This is the upper housing of a folding quadcopter arm, 400,000 a year; measure from the rotor axis, x outward, z up from the arm's underside. It holds a 7 mm motor along x at z 5.3, from x -9.4 to -23.4, and a 3 mm bush at z 9.2 to 11.2, over a gear of 6.25 mm radius and under the rotor's hub at z 12.4; a cover closes it from below at z 1, rising to z 4 at the inner end, with 1.5 mm holes for 1.4 mm tapping screws 9.5 mm from the axis at 0 and ±137 degrees, in ears up to z 3, and at (-34, 0), in a boss up to z 2, and a 1.6 mm locating hole at (-49.2, -0.2). The cover's saddles and a rubber pad hold the motor up, six 2.3 mm vents lie along it, and from x -50.5 inward, below y 2.6, the cover is a tongue that carries the fold's detent and springs up by 5.5 degrees. The arm swings about (-58.5, 5) on a 5.4 mm stub up to z 4.2 and a 3.7 mm post above, under a ceiling at z 9.4 (a 5.2 mm boss round the post, and the body's outer wall), between stop walls tangent to its 5.2 mm radius at 55 and 247 degrees; two 0.6 mm leads leave upward there, the rotor lifts 0.4 N, and its wash must cool the motor.

The arm has to be light, yet carry a motor, a bearing and a hinge, so I mould it in ABS with 1.05 mm walls, open downward for a two-plate mould.

- **Motor:** half-round cradles at both ends hold the can, and end walls leave it 0.1 mm of play each way. Four roof slots of 6.4 x 1.6 mm let the wash in.
- **Bush:** a 5 mm collar grips it on three flats, 1.455 mm from the axis against the bush's 1.5. They crush locally and take up moulding scatter without bursting the collar.
- **Hinge:** the roof steps down obliquely from z 10.6 to 9.3, which leaves 0.1 mm under the ceiling. A sleeve bored 3.9 mm runs on the post, with a little over 0.1 mm of play at its foot; it starts at z 4.5, clear of the stub, which is left to the cover. Three ribs carry its load past the step, where the section is lowest. The knuckle's roof is 2.9 mm thick, to tie the sleeve to the walls; at nearly three times their thickness it sets the cooling time, and its top may sink.
- **Leads:** a short slot beside the sleeve lets them out close to the pivot, where folding moves them least.

Three of the four screw bosses stand outside the pod, clear of the gear; the fourth is in the arm, behind the motor.

CAD program (build123d, mm):

```python
"""Arm shell A."""

import functools
import math
from build123d import *

WALL = 1.0
STOUT = 1.05
DRAFT, SEAM = 0.7, 0.2  # degrees; half the chamfer round the roof's edge
SMALL_PILOT = 1.1
SMALL_BOSS = 3.0
ARM_L, ARM_OFFSET = 58.5, 5.0  # from the rotor axis to the pivot, along and across
ARM_W, ARM_H, POD_R, KNUCKLE_R = 10.2, 10.6, 8.1, 5.2
NECK_LOW, NECK_SEAM, NECK_TOP = 2.6, 4.0, 9.3
STEP_AT, STEP_SKEW, STEP_RUN = -43.7, 38, 2.4  # the oblique step down to the neck
INNER_FLANK, OUTER_FLANK = 55, 247  # where the neck's flanks leave the knuckle
EAR_R = 9.5
EAR_H = 3.0
EAR_BOSS_TOP = 7.5
EAR_WEB = 2
EAR_ANGLES = (0, 137, -137)
MID_SCREW, MID_SCREW_Z = (-34, 0), 1.0
INLET, INLET_PITCH = (6.4, 1.6), 2.8  # four slots over the motor, in the rotor's wash
NECK_PEG = (-49.2, -0.2)
NECK_PEG_D = 1.6
TONGUE_ROOT = -50.5
SLIT_Y = 3.0
STUB_D = 5.4
POST_D = 3.8
PIVOT_PLAY = 0.2
END_PLAY = 0.1
LEAD_HOLE_ANGLE, LEAD_HOLE_R = 215, 3.55  # where the motor's leads leave the knuckle
SLEEVE_D, SLEEVE_Z, KNUCKLE_ROOF, KNUCKLE_END, NECK_RIB_Z = 6, 4.5, 6.4, -51, 4.2  # round the pivot's post
NECK_RIBS = [((-58, 8), (-49, 3.2), 1.6), ((-50.5, 3.4), (-42, 3.4), 1.4), ((-56.4, 2.9), (-43, -1.6), 1.9)]  # from, to, thickness
CRADLE_T = 1.1
MOTOR_END_WAY = 4.6
MOTOR_D = 7
MOTOR_L = 14
MOTOR_X, MOTOR_Z = -9.4, 5.3
SHAFT_WAY = 2.3
BUSH_D = 3
CRUSH = 0.09
BUSH_L = 2
UPPER_BUSH_Z = 9.2
HUB_FOOT = 12.4
AXIS, SUB = (0, 0), Mode.SUBTRACT


def lean(height, draft=DRAFT):
    return abs(height) * math.tan(math.radians(draft))


def polar(r, angle, centre=AXIS):
    return centre[0] + r * math.cos(math.radians(angle)), centre[1] + r * math.sin(math.radians(angle))


def inset(points, by):
    """The polygon with each side moved inward."""
    turn = math.copysign(1, sum(a[0] * b[1] - a[1] * b[0] for a, b in zip(points, points[1:] + points[:1])))
    out = []
    for before, here, after in zip(points[-1:] + points[:-1], points, points[1:] + points[:1]):
        u, v = ((Vector(b) - Vector(a)).normalized() for a, b in ((before, here), (here, after)))
        move = Vector(-u.Y - v.Y, u.X + v.X) * (turn * by / (1 + u.dot(v)))
        out.append((here[0] + move.X, here[1] + move.Y))
    return out


def outline(corners, r=0):
    """A closed polygon, its corners rounded if r is given."""
    sharp = Wire.make_polygon(corners)
    return Face(sharp).fillet_2d(r, sharp.vertices()).outer_wire() if r > 0 else sharp


def lines(*corners):
    return [Edge.make_line(a, b) for a, b in zip(corners, corners[1:])]


def ring(points, z, r=0):
    return outline([(x, y, z) for x, y in points], r)


def stack(*wires):
    return Solid.make_loft(wires, ruled=True)


def prism(points, z0, z1, draft=DRAFT, r=0):
    """The outline lies at z0, and narrows toward z1."""
    return stack(ring(points, z0, r), ring(inset(points, lean(z1 - z0, draft)), z1, r))


def pad(x0, x1, y0, y1, z0, z1, draft=DRAFT):
    return prism([(x0, y0), (x1, y0), (x1, y1), (x0, y1)], z0, z1, draft)


def rib(x0, x1, y0, y1, tip, root):
    """The rectangle is the rib's tip; it thickens toward its root."""
    return pad(x0, x1, y0, y1, tip, root, -DRAFT)


def web(start, end, t, tip, root):
    """A rib from one point to another, in plan."""
    way = Vector(end) - Vector(start)
    return rib(0, way.length, -t / 2, t / 2, tip, root).moved(Location((*start, 0), (0, 0, math.degrees(math.atan2(way.Y, way.X)))))


def cone(at, d0, d1, z0, z1):
    base, height = Plane((*at, z0), x_dir=(1, 0, 0), z_dir=(0, 0, z1 - z0)), abs(z1 - z0)
    return Solid.make_cylinder(d0 / 2, height, base) if d0 == d1 else Solid.make_cone(d0 / 2, d1 / 2, height, base)


def pin(at, d, z0, z1):
    return cone(at, d, d, z0, z1)


def boss(at, d, tip, root):
    """d across at its tip, and thicker toward its root; also the core pin of a drafted hole."""
    return cone(at, d, d + 2 * lean(root - tip), tip, root)


def pilot(at, d, start, end):
    """The drafted hole in which a screw cuts its thread; d across at half its depth."""
    return cone(at, d + lean(end - start), d - lean(end - start), start, end)


def mouth(at, d, z, way):
    """The lead-in of a hole that starts at z and runs up (1) or down (-1)."""
    return cone(at, d + 0.7, d - 0.1, z - 0.05 * way, z + 0.35 * way)


def rod(start, end, d):
    way = Vector(end) - Vector(start)
    return Solid.make_cylinder(d / 2, way.length, Plane(start, z_dir=way))


def across(side, x0, x1, r=0):
    """A side view (y, z), drawn out from x0 to x1."""
    return Solid.extrude(Face(outline([(x0, y, z) for y, z in side], r)), (x1 - x0, 0, 0))


def along(front, y0, y1):
    """A front view (x, z), drawn out from y0 to y1."""
    return Solid.extrude(Face(outline([(x, y0, z) for x, z in front])), (0, y1 - y0, 0))


PIVOT = (-ARM_L, ARM_OFFSET)
ARM_END = -ARM_L - KNUCKLE_R - 1.3
EARS = [polar(EAR_R, angle) for angle in EAR_ANGLES]


def flank(angle, side, shrink):
    """Where a flank of the neck leaves the knuckle, and where it meets the arm's side."""
    x, y = polar(KNUCKLE_R - shrink, angle, PIVOT)
    edge = side * (ARM_W / 2 - shrink)
    return (x, y), (x + (y - edge) * math.tan(math.radians(angle)), edge)


def arm_plan(shrink, z):
    """Pod, bar, neck and knuckle, seen from above."""
    half, pod = ARM_W / 2 - shrink, POD_R - shrink
    root = -math.sqrt(pod ** 2 - half ** 2)
    (inner, inner_knee), (outer, outer_knee) = flank(INNER_FLANK, 1, shrink), flank(OUTER_FLANK, -1, shrink)
    corners = [(root, -half), (pod, 0), (root, half), inner_knee, inner, polar(KNUCKLE_R - shrink, 150, PIVOT), outer, outer_knee]
    a, b, c, d, e, f, g, h = ((x, y, z) for x, y in corners)
    return Wire([Edge.make_three_point_arc(a, b, c), *lines(c, d, e), Edge.make_three_point_arc(e, f, g), *lines(g, h, a)])


def under_step(bar, neck, back=0.0):
    """All that lies under a level which steps obliquely from the bar's height to the neck's."""
    side = [(-70, -40), (-70, bar), (-back, bar), (STEP_RUN - back, neck), (40, neck), (40, -40)]
    return across(side, -60, 60).rotate(Axis.Z, 90 - STEP_SKEW).translate((STEP_AT, 0, 0))


def arm_room(wall):
    return stack(arm_plan(wall, 0), arm_plan(wall + lean(ARM_H), ARM_H)) & under_step(ARM_H - wall, NECK_TOP - wall, wall / 4)


def cover_top():
    return under_step(WALL, NECK_SEAM, WALL / 2)


def tongue_relief():
    """The shell's rim stands off the detent's tongue."""
    start = TONGUE_ROOT + 1
    return along([(start, NECK_LOW), (start, NECK_SEAM + 0.05), (ARM_END, NECK_SEAM + 1.5), (ARM_END, NECK_LOW)], -POD_R, SLIT_Y)


def crush_seat(d, z0, z1):
    """What is pressed in crushes three flats, which takes up the moulding's scatter without bursting the collar."""
    return pin(AXIS, d + 0.02, z0, z1) & prism([polar(d - CRUSH, angle) for angle in (0, 120, 240)], z0, z1, 0)


def lead_hole():
    """The motor's leads rise through the knuckle's roof, beside the sleeve."""
    return web(*(polar(LEAD_HOLE_R + 0.1, LEAD_HOLE_ANGLE + turn, PIVOT) for turn in (-15, 15)), 0.8, ARM_H, KNUCKLE_ROOF - 0.1)


def motor_bed(x0, x1):
    return rod((x0, 0, MOTOR_Z), (x1, 0, MOTOR_Z), MOTOR_D + 0.05)


@functools.cache
def make_arm_shell_a():
    roof, back, taper = ARM_H - STOUT, MOTOR_X - MOTOR_L, lean(ARM_H)
    with BuildPart() as shell:
        add(stack(arm_plan(0, WALL), arm_plan(taper, ARM_H - 2 * SEAM), arm_plan(taper + 2 * SEAM, ARM_H)))
        add(under_step(ARM_H + 0.01, NECK_TOP), mode=Mode.INTERSECT)
        add([arm_room(STOUT), cover_top(), tongue_relief()], mode=SUB)
        # Screw bosses, and the collar of the upper bush
        add([cone(at, SMALL_BOSS + 0.1, SMALL_BOSS - 0.1, EAR_H, EAR_BOSS_TOP) for at in EARS])
        add([web(polar(POD_R - WALL / 2, angle), polar(EAR_R, angle), EAR_WEB, EAR_BOSS_TOP, EAR_H) for angle in EAR_ANGLES])
        add(boss(MID_SCREW, SMALL_BOSS, MID_SCREW_Z + WALL, roof + 0.3))
        add(boss(AXIS, BUSH_D + 2 * WALL, HUB_FOOT - 0.3, UPPER_BUSH_Z))
        # Cradles and end walls for the motor
        with BuildPart():
            add([rib(x - CRADLE_T, x + CRADLE_T, -4.5, 4.5, MOTOR_Z, roof + 0.3) for x in (MOTOR_X, back)])
            add([motor_bed(MOTOR_X + END_PLAY, back - END_PLAY), rod((0, 0, MOTOR_Z), (back - 5, 0, MOTOR_Z), MOTOR_END_WAY)], mode=SUB)
        add([pilot(at, SMALL_PILOT, EAR_H, EAR_BOSS_TOP - 0.8) for at in EARS], mode=SUB)
        add(pilot(MID_SCREW, SMALL_PILOT, MID_SCREW_Z + WALL, roof - 1), mode=SUB)
        add([crush_seat(BUSH_D, UPPER_BUSH_Z, UPPER_BUSH_Z + BUSH_L), mouth(AXIS, BUSH_D, UPPER_BUSH_Z, 1)], mode=SUB)
        add(pin(AXIS, SHAFT_WAY, UPPER_BUSH_Z, HUB_FOOT), mode=SUB)
        # The rotor blows in through the roof, round the motor and out by the cover's vents
        with BuildSketch(Plane.XY.offset(ARM_H)), Locations((MOTOR_X - MOTOR_L / 2, 0)), GridLocations(INLET_PITCH, 0, 4, 1):
            SlotOverall(*INLET, rotation=90)
        extrude(amount=-STOUT, mode=SUB)
        # The knuckle's sleeve and thick roof, and ribs that carry their load past the step
        with BuildPart():
            add([boss(PIVOT, SLEEVE_D, SLEEVE_Z, NECK_TOP), pad(ARM_END, KNUCKLE_END, -POD_R, 2 * POD_R, NECK_TOP, KNUCKLE_ROOF)])
            add([boss(NECK_PEG, NECK_PEG_D + 0.8, NECK_SEAM, ARM_H), *(web(*where, NECK_RIB_Z, ARM_H) for where in NECK_RIBS)])
            add(arm_room(STOUT / 2), mode=Mode.INTERSECT)
            add([pin(PIVOT, STUB_D + 2 * PIVOT_PLAY, 0, SLEEVE_Z), tongue_relief()], mode=SUB)
        add([boss(PIVOT, POST_D - 0.1 + PIVOT_PLAY, SLEEVE_Z, ARM_H), lead_hole()], mode=SUB)
        # A peg locates the cover's neck, and its shoulder backs the tongue's root
        add(cone(NECK_PEG, NECK_PEG_D - 0.3, NECK_PEG_D - 0.05, NECK_LOW + 0.1, NECK_RIB_Z))
    return shell.part


result = make_arm_shell_a()
```
